An ear-muff cup hangs on a ball, and its socket is open towards the inside of the cup. This part closes that opening for good. It must be airtight, or noise gets in.

Measure from the ball's centre, with z towards the band. The socket's open end is a flat ring at z −4.55, 9.3 mm inside and 12.3 mm outside; the bore tapers to 9.1 mm at z 0. The cup is ABS. A foam liner lies behind, so stay above z −8.

The ball is 9 mm across and split into two springy halves. In the socket their gap is 2.0 mm at the centre and flares 22° both ways; above z 1.6 it narrows again, to about 1 mm at z 3. If each half closes by 0.55 mm, the ball can pull out; your part must prevent that while the cup turns fully and rocks 17°. The ball pushes on it with up to 24 N. We need 600,000 a year.

Closing the hole, taking the ball's push and locking its halves can all be done by one small plug. It is injection moulded in ABS, like the cup, so that the two can be welded ultrasonically.

A flange 12.3 mm across and 1.6 mm thick covers the socket's end ring. A ridge 0.4 mm high runs round it and melts first, which gives a continuous, airtight joint. Inside the ridge, a spigot centres the cap in the tapered bore for the weld. It is 9.2 mm across at the ring, where the bore is 9.3 mm, which gives it 0.05 mm of play all round. Without play, a spigot moulded slightly large would wedge and hold the ridge off the ring, and the weld could leak.

The spigot's end is hollowed to a 9.4 mm sphere, which seats the ball. From the middle rises a round peg, tapering from 2.2 to 1.8 mm, with its tip 1.9 mm past the ball's centre. At the centre it leaves each half about 0.07 mm, or one of them 0.12 mm if the cap is welded off centre by its play, far short of the 0.55 mm needed to escape. Being round, it lets the cup turn freely.

The model, in CadQuery:

```python
"""Socket cap. Shuts the socket airtight from inside the cup and seats the ball; its peg stands in the split, so that the ball can't close and pull out"""

import math
import cadquery as cq

BALL_D = 9
SOCKET_D, SOCKET_WALL, SOCKET_DRAFT = BALL_D + 0.1, 1.6, 0.1
CAP_T, SEAT_D, SEAT_Z, PEG_D, PEG_ROOT_D, PEG_Z = 1.6, 9.4, -2.8, 1.8, 2.2, 1
DIRECTOR_H = 0.4  # energy director: a 90 degree ridge round the cap's flange, which melts as the weld closes
PLUG_PLAY = 0.05  # all round, so that the plug can't wedge in the bore and hold the ridge off the socket

radius = SOCKET_D / 2
director_r = radius + (SOCKET_DRAFT + SOCKET_WALL) / 2
flange = [(0, -CAP_T), (radius + SOCKET_WALL - SOCKET_DRAFT, -CAP_T), (radius + SOCKET_WALL, 0)]
director = [(director_r + DIRECTOR_H, 0), (director_r, DIRECTOR_H), (director_r - DIRECTOR_H, 0)]
plug = [(radius + SOCKET_DRAFT - PLUG_PLAY, 0), (radius + SOCKET_DRAFT / 2 - PLUG_PLAY, radius + SEAT_Z), (0, radius + SEAT_Z)]

cap = (
    cq.Workplane("XZ", origin=(0, 0, -radius))
    .polyline(flange + director + plug)
    .close()
    .revolve(360, (0, 0, 0), (0, 1, 0))
    .cut(cq.Workplane("XY").sphere(SEAT_D / 2))
)

peg_r = PEG_D / 2
peg = (
    cq.Workplane("XZ")
    .moveTo(0, -radius - CAP_T / 2)
    .lineTo(PEG_ROOT_D / 2, -radius - CAP_T / 2)
    .lineTo(peg_r, PEG_Z)
    .threePointArc((peg_r * math.sqrt(0.5), PEG_Z + peg_r * math.sqrt(0.5)), (0, PEG_Z + peg_r))
    .close()
    .revolve(360, (0, 0, 0), (0, 1, 0))
)

result = cap.union(peg)
```
